- Links a height gauge's slider to the fine-feed nut in the carriage above it. When the nut turns, the stud draws the slider up or lets it down.
- Datum: the top of the slider's lug, tapped M4 to a depth of 8.2 mm. The stud stays fixed there.
- The carriage stands 5.3 mm above the lug in the starting position and is 33 mm long. Its bore is 5.3 mm, widened to 7.5 mm over the top 6.5 mm.
- The brass nut sits in a slot within the carriage and has an M5 x 0.5 thread.
- The stud ends the slider's way down after 3 mm. Another stop ends the way up after 2 mm.
- It goes in from above, with carriage and nut already in place.
- It carries up to 27 N of pull: 20 N on the scriber and the slider's weight.
- 2,000 a year, used among oily hands and dust.

Everything must pass down through the carriage and the nut, so the stud gets thinner towards its lower end. The M4 end, 7 mm long, slips through the nut's M5 x 0.5 thread, whose bore is about 4.5 mm. It screws into the lug until the M5 shoulder lands, and thread-locker keeps it there. No tool cuts a full thread right up to a square shoulder, so the M4 end has a groove 2.9 mm across and 1.5 mm wide right under it, where the thread runs out. Without the groove, the last 1 mm or so jams in the lug. The head then stands that much too high, and the way down grows from 3 to about 4 mm.

The M5 x 0.5 part is 34.8 mm long. The step in the carriage's bore lies 5.3 + 33 - 6.5 = 31.8 mm above the lug, so the head stands 3 mm over it and stops the slider after that travel. The head is 7 mm across, to enter the 7.5 mm bore, and 2 mm high. A 1 mm slot lets a screwdriver drive it from above.

Strength is no concern: 27 N on the M4 thread's 8.8 mm² is 3 MPa, and on the groove's 6.6 mm² it is 4 MPa.

The stud is turned from 303 stainless, which threads cleanly, resists rust and runs well in a brass nut.

The part in build123d (millimetres):

```python
"""Feed stud. M5 x 0.5, with an M4 end that is screwed home in the slider's lug."""

from build123d import *

CARRIAGE_L = 33
STUD_D = 5
STUD_END_D, STUD_END_L, STUD_HEAD_D, STUD_HEAD_H, STUD_SLOT, STUD_SINK = 4, 7, 7, 2, 1, 6.5
STUD_GROOVE_D, STUD_GROOVE_W = 2.9, 1.5  # the M4 thread runs out here, so the shoulder lands
FINE_UP, FINE_DOWN = 2, 3
STOP_H = 3.3
STUD_L = STOP_H + FINE_UP + CARRIAGE_L - STUD_SINK + FINE_DOWN
STANDING, HANGING = (Align.CENTER, Align.CENTER, Align.MIN), (Align.CENTER, Align.CENTER, Align.MAX)

with BuildPart() as stud:
    with Locations((0, 0, -STUD_GROOVE_W)):
        Cylinder(STUD_END_D / 2, STUD_END_L - STUD_GROOVE_W, align=HANGING)
    chamfer(stud.edges().sort_by(Axis.Z)[0], 0.5)
    Cylinder(STUD_GROOVE_D / 2, STUD_GROOVE_W, align=HANGING)
    Cylinder(STUD_D / 2, STUD_L, align=STANDING)
    with Locations((0, 0, STUD_L)):
        Cylinder(STUD_HEAD_D / 2, STUD_HEAD_H, align=STANDING)
    with Locations((0, 0, STUD_L + STUD_HEAD_H)):
        Box(STUD_HEAD_D, STUD_SLOT, STUD_SLOT, align=HANGING, mode=Mode.SUBTRACT)

result = stud.part
```
